A telescopic boom stage slides inside a larger steel tube. Its tail needs a bearing pad above and another below; design that pad.

The stage is a tube 100 mm wide and 130 mm high with 12 mm outside corners. Datum: the middle of its top or bottom flat, 85 mm from the tail end. M5 threads wait there, 50 mm ahead of and behind the datum. The outer tube's inner face is 9 mm away, and 0.5 mm shims go under the pad to set the play.

With a pane at full reach one pad presses with 25 kN. The stage moves 700 mm at about 40 mm/s, with grease and some site dust. Pads wear and are replaced on site. Quantity: 300 a year.

Acetal slides well on greased steel and wears before the tube does. It also comes as plate, so the pad can be laser-cut and then drilled.

Thickness follows from the gap: 9 mm, less one 0.5 mm shim and 0.5 mm of play, leaves 8 mm.

The pad is 76 mm wide, the whole flat between the tube's corners. The load then reaches the side walls instead of denting the middle of the flat. At 150 mm long, less the screw recesses, it has about 11,000 mm² of face, and 25 kN gives 2.3 MPa if the pad bears evenly.

Two countersunk M5 screws hold it. Their heads lie 2 mm below the face, so that much can wear away before steel touches steel. The corners are rounded to 8 mm.

The part in build123d (millimetres):

```python
"""Middle pad."""

import math
from build123d import *

TUBE_R = 12
MIDDLE = (100, 130, 690, 2180)
SLAB_LONG = 150
SLAB_T = 8
SLAB_SCREWS_X = (-50, 50)
SLAB_SUNK = 2
CLEAR = {3: 3.4, 4: 4.5, 5: 5.5, 6: 6.6, 8: 9, 10: 11, 12: 13.5, 20: 22}
SUNK_HEAD = {5: (11.2, 3)}  # head, key


def aim(origin, axis, across=None):
    """A place whose z runs along axis."""
    return Location(Plane(origin, x_dir=across, z_dir=axis))


X, Y, Z = Vector(1, 0, 0), Vector(0, 1, 0), Vector(0, 0, 1)


def rounded(*corners):
    """A polygon whose corners (x, y, r) are rounded."""
    with BuildSketch() as flat:
        with BuildLine():
            Polyline(*[c[:2] for c in corners], close=True)
        make_face()
        for c in corners:
            if len(c) > 2 and c[2]:
                fillet([v for v in flat.vertices() if math.dist(c[:2], (v.X, v.Y)) < 1e-3], c[2])
    return flat.sketch


def oblong(x0, x1, y0, y1, r=0):
    return rounded((x0, y0, r), (x1, y0, r), (x1, y1, r), (x0, y1, r))


def holes(d, points, axis=Z, span=(-400, 400)):
    """Holes along an axis; points give the other two coordinates, in the order x, y, z."""
    middle = sum(span) / 2
    spots = [(middle, *p) if axis == X else (p[0], middle, p[1]) if axis == Y else (*p, middle) for p in points]
    with Locations(*[aim(p, axis) for p in spots]):
        Cylinder(d / 2, abs(span[1] - span[0]), mode=Mode.SUBTRACT)


def level_plate(sketch, z0, z1, mode=Mode.ADD):
    extrude(Plane.XY.offset(z0) * sketch, amount=z1 - z0, dir=Z, mode=mode)


def slab(tube, t):
    """As wide as the tube's flat, so that the load goes into the side walls."""
    y = tube[0] / 2 - TUBE_R
    with BuildPart() as plate:
        level_plate(oblong(-SLAB_LONG / 2, SLAB_LONG / 2, -y, y, 8), 0, t)
        holes(CLEAR[5], [(x, 0) for x in SLAB_SCREWS_X])
    return plate.part


tube = MIDDLE

with BuildPart() as pad:
    add(slab(tube, SLAB_T))
    with Locations(*[(x, 0, SLAB_T) for x in SLAB_SCREWS_X]):
        CounterSinkHole(CLEAR[5] / 2, SUNK_HEAD[5][0] / 2 + SLAB_SUNK, counter_sink_angle=90)

result = pad.part
```
